An AC magnet loses its pull twice in each cycle and would chatter. This part delays the flux in a portion of each outer pole, so that some pull always remains.

The pole is a stack of steel sheets, 14 mm thick and up to half a millimetre more. Across the pole, measured from the magnet's centre line, the steel runs from 18.5 to 26 mm. A slot from 20.25 to 21.85 mm, 2.3 mm deep, divides the pole face. The outer side has a groove 0.3 mm deep, from 0.8 to 2.3 mm below the face.

The moving half strikes the pole face at every closing, a million times in all, and the part must neither work loose nor be hit. Two go in each contactor, 600,000 a year.

To delay flux, the part must be a closed loop of low resistance round one portion of the pole. I make it of copper, blanked in one piece from 1.5 mm strip, so the loop has no joint.

All bars are 1.5 mm wide, a section of 2.25 mm2. The inner bar drops into the 1.6 mm slot. The opening is 14.7 mm long, which takes a stack half a millimetre over size.

The ring is blanked with a 4.2 mm wide opening and slipped over the pole. Its outer bar is then staked 0.3 mm into the groove, which leaves 3.9 mm and locks the ring without glue or solder. Its top lies 0.8 mm below the pole face, out of reach of the blows.

The part in CadQuery (millimetres):

```python
"""Shading ring. Its outer bar is staked into the pole's groove."""

import cadquery as cq

SHEET = 0.5
SHEETS = 28
OUTER_LEG_Y = (18.5, 26)
STACK = SHEET * SHEETS
STACK_SEAT = STACK + 0.7  # sheets are stacked to height, within half a sheet
RING_T = 1.5
RING_Y = (21.8, OUTER_LEG_Y[1])
RING_STAKE = 0.3

staked = RING_STAKE
window_y = RING_Y[1] - staked - RING_Y[0]
middle_y = (RING_Y[0] + RING_Y[1] - staked) / 2

ring = (
    cq.Workplane("XY", origin=(0, middle_y, 0))
    .rect(STACK_SEAT + 2 * RING_T, window_y + 2 * RING_T)
    .extrude(RING_T)
    .edges("|Z")
    .fillet(1)
    .faces(">Z")
    .workplane()
    .rect(STACK_SEAT, window_y)
    .cutThruAll()
)

result = ring
```
